Please design the insulation for the front length of a 600 V copper bus bar. The bar is 6 x 40 mm with 1 mm corner radii and stands 16 mm from its neighbours, centre to centre.

Positions run along the bar from the face panel's edge, positive inward:

- up to -44 the bar stays bare, because it enters a joint whose insulators end there;
- at 7 it passes a comb with slots 7.6 mm wide;
- at 49.5 it passes a support 12 mm thick, with an eye of 7.1 x 41.1 mm;
- at 65 a contact begins that needs bare copper under it. Leave about 1 mm.

In a short circuit the support presses on the insulated bar with up to 2.2 kN. The bar may reach 95 °C in a room at 40 °C; that is an estimate to be tested. The insulation can be put on from the bar's free end. Quantity: 4,000 a year.

Only 0.55 mm is free on each side of the bar in the support's eye, so the insulation has to be thin and of even thickness. I wind heat-shrinkable polyester film of class 130 °C on a mandrel 0.2 mm larger than the bar on every side, so that the sleeve goes on loose. Two layers make a wall of 0.4 mm, and a flaw in one is backed by the other.

Over the sleeve the bar measures 6.8 x 40.8 mm. That leaves 0.15 mm to each side in the eye and 0.4 mm in the comb. At 600 V the wall sees 600 / 0.4 = 1,500 V/mm, little for this film. The support's 2.2 kN, spread over about 11 x 40 mm, averages 5 MPa.

The sleeve is 108 mm long, from -44 to 64. It starts level with the ends of the joint's insulators and stops 1 mm before the contact, so no film gets under the contact's lap. It slides on over the free end; heat then shrinks it by about 1.4% in girth, so that it follows the bar's rounded corners, and bonds it.

CAD program (build123d, mm):

```python
"""Front sleeve A, as shrunk onto the bar. Here y runs inward from the sleeve's outer end, which is -44 in the brief; x and z start at the bar's middle."""

from build123d import *

BAR_T, BAR_H, BAR_R = 6, 40, 1
FILM = 0.4  # two layers of polyester
SLEEVE_START = -44
OUTLET_Y = 116
ROW_Y = 30  # from the outlet's middle to the middle of each contact
BARE_L = 44
TAP_YS = [OUTLET_Y - ROW_Y, OUTLET_Y + ROW_Y] * 2  # by pole


def across(y):
    """The plane of x and z at y; it extrudes toward -y."""
    return Plane.XZ.offset(-y)


length = TAP_YS[0] - BARE_L / 2 - SLEEVE_START
inner = 0
outer = FILM

with BuildPart() as film:
    with BuildSketch(across(length)):
        RectangleRounded(BAR_T + 2 * outer, BAR_H + 2 * outer, BAR_R + outer)
        RectangleRounded(BAR_T + 2 * inner, BAR_H + 2 * inner, BAR_R + inner, mode=Mode.SUBTRACT)
    extrude(amount=length)

result = film.part
```
